Lower half of the shank in a below-knee prosthesis. It stands on the foot and carries the leg above it. Keep it light.

Heights are from the ankle face, on the foot bolt's axis.
- Foot: flat top, with an oval joint 58 mm wide, from 53 ahead to 48 behind.
- M10 bolt from below, 10 kN. It ends in a steel sleeve with an M16 x 2 shank 35 mm long, whose lower end is 13.8 mm up. The sleeve's head rests on a steel plate, 42 across by 30 by 4.76 mm with 9.5 mm corners, whose underside is 44 mm up. Both go in from above and are potted in resin.
- Two M8 rods, 24 mm ahead and behind, are bonded in from 9 mm up.
- Upper half: glued on at 96 mm, on a plane 7° lower toward the rear. The oval is 52 mm wide, from 37 ahead to 39 behind.

Push-off bends it with 100 N m at the ankle. Sweat and rain reach it. 60 a year.

The plate presses with 10,000 / 969 = 10.3 MPa. Spruce bears that along its grain but only about 3 MPa across it, so the blank is sawn with the grain upright. Spruce also keeps the block light.

All inner work is milled while the blank is square: a pocket with 0.5 mm of play round the plate, open at the top, and below it an M16 hole 37 mm deep for the sleeve. That leaves 7 mm of wood, with a 10.5 mm bolt hole, above the ankle face. The rods get 8.3 mm holes, which leave a thin gap for glue. About 4 mm of wood stands between each rod and the pocket.

The outside is then carved from both sides, as a smooth run from the ankle's oval to the narrower seam. The top is cut at 7°. Near the seam only about 4 mm of wood is left beside the pocket, and the resin in it backs that wall. All faces that aren't glued are sealed.

CAD program (build123d, mm):

```python
"""Ankle block."""

import math
from bisect import bisect
from itertools import pairwise
from build123d import *

bolt_hole_d = 10.5
sleeve_d = 16
plate_seat, sleeve_hole_depth = 44, 37  # solid wood above the foot, and the tapped hole in it
plate_w = 42
plate_l = 30
plate_corner = 9.5
plate_play = 0.5  # all round, in its pocket
shank_rows = [  # height, half width, front y, rear y
    (0, 29, -53, 48),
    (14, 29, -46, 45),
    (40, 28.5, -40, 43),
    (96, 26, -37, 39),
    (125, 26.5, -39, 40),
    (148, 30, -44, 44),
    (163, 34, -49, 49),
]
seam_h = 96
seam_tilt = 7
rod_l = 165
rod_pitch = 48
rod_h = 9
rod_hole_d = 8.3
BOTTOM = (Align.CENTER, Align.CENTER, Align.MIN)
TOP = (Align.CENTER, Align.CENTER, Align.MAX)


def fair(rows, knots=None):
    """The batten curve (natural cubic spline) through rows of sizes; knots default to the first column."""
    knots = knots or [row[0] for row in rows]
    gaps = [b - a for a, b in pairwise(knots)]
    bend = [[0.0] * len(rows[0]) for _ in rows]
    for _ in range(30):
        for k, (g, h) in enumerate(pairwise(gaps), 1):
            around = zip(rows[k - 1], rows[k], rows[k + 1], bend[k - 1], bend[k + 1])
            bend[k] = [(6 * ((c - b) / h - (b - a) / g) - g * p - h * q) / (2 * (g + h)) for a, b, c, p, q in around]

    def row_at(t):
        k = min(max(bisect(knots, t) - 1, 0), len(gaps) - 1)
        v = (t - knots[k]) / gaps[k]
        u = 1 - v
        ends = zip(rows[k], rows[k + 1], bend[k], bend[k + 1])
        return [u * a + v * b + ((u**3 - u) * p + (v**3 - v) * q) * gaps[k] ** 2 / 6 for a, b, p, q in ends]

    return row_at


def steps(start, end, count):
    return [start + (end - start) * k / count for k in range(count + 1)]


def ramp(value, start, end):
    return min(max((value - start) / (end - start), 0), 1)


def oval(angle, fullness, half_x=1, half_y=1):
    """Radius of an oval at that angle; fullness 2 is an ellipse, 3 is nearer a rectangle."""
    c, s = math.cos(math.radians(angle)), math.sin(math.radians(angle))
    return (abs(c / half_x) ** fullness + abs(s / half_y) ** fullness) ** (-1 / fullness)


def polar(angle, radius):
    return radius * math.cos(math.radians(angle)), radius * math.sin(math.radians(angle))


def curve(points, closed=False):
    return Edge.make_spline([Vector(p) for p in points], periodic=closed, parameters=list(range(len(points) + closed)))


shank_at = fair(shank_rows)


def shank_tilt(h):
    """The sections turn from the ankle face to the seam, and stay parallel to it above."""
    return seam_tilt * ramp(h, 0, seam_h)


def shank_plane(h):
    _, _, y0, y1 = shank_at(h)
    return Plane((0, (y0 + y1) / 2, h), x_dir=(1, 0, 0), z_dir=(0, *polar(90 - shank_tilt(h), 1)))


def shank_halves(h):
    _, half, y0, y1 = shank_at(h)
    return half, (y1 - y0) / 2 / math.cos(math.radians(shank_tilt(h)))


def shank_section(h, proud=0):
    halves = [half + proud for half in shank_halves(h)]
    return Wire(curve([shank_plane(h).from_local_coords(polar(a, oval(a, 2, *halves))) for a in steps(90, 450, 60)[:-1]], True))


def shank_piece(start, end, count):
    return Solid.make_loft([shank_section(h) for h in steps(start, end, count)])


rod_places = [(0, side * rod_pitch / 2) for side in (-1, 1)]


def ankle_blank():
    return shank_piece(0, seam_h, 16)


def plate_pocket():
    with BuildPart() as pocket:
        with BuildSketch(Plane.XY.offset(plate_seat)):
            RectangleRounded(plate_w + 2 * plate_play, plate_l + 2 * plate_play, plate_corner + plate_play)
        extrude(amount=seam_h)
    return pocket.part


def rod_holes():
    with BuildPart() as holes:
        with Locations(*[(x, y, rod_h) for x, y in rod_places]):
            Cylinder(rod_hole_d / 2, rod_l, align=BOTTOM)
    return holes.part


with BuildPart() as block:
    add(ankle_blank())
    Cylinder(bolt_hole_d / 2, plate_seat, align=BOTTOM, mode=Mode.SUBTRACT)
    with Locations((0, 0, plate_seat)):
        Cylinder(sleeve_d / 2, sleeve_hole_depth, align=TOP, mode=Mode.SUBTRACT)
    add(plate_pocket(), mode=Mode.SUBTRACT)
    add(rod_holes(), mode=Mode.SUBTRACT)

result = block.part
```
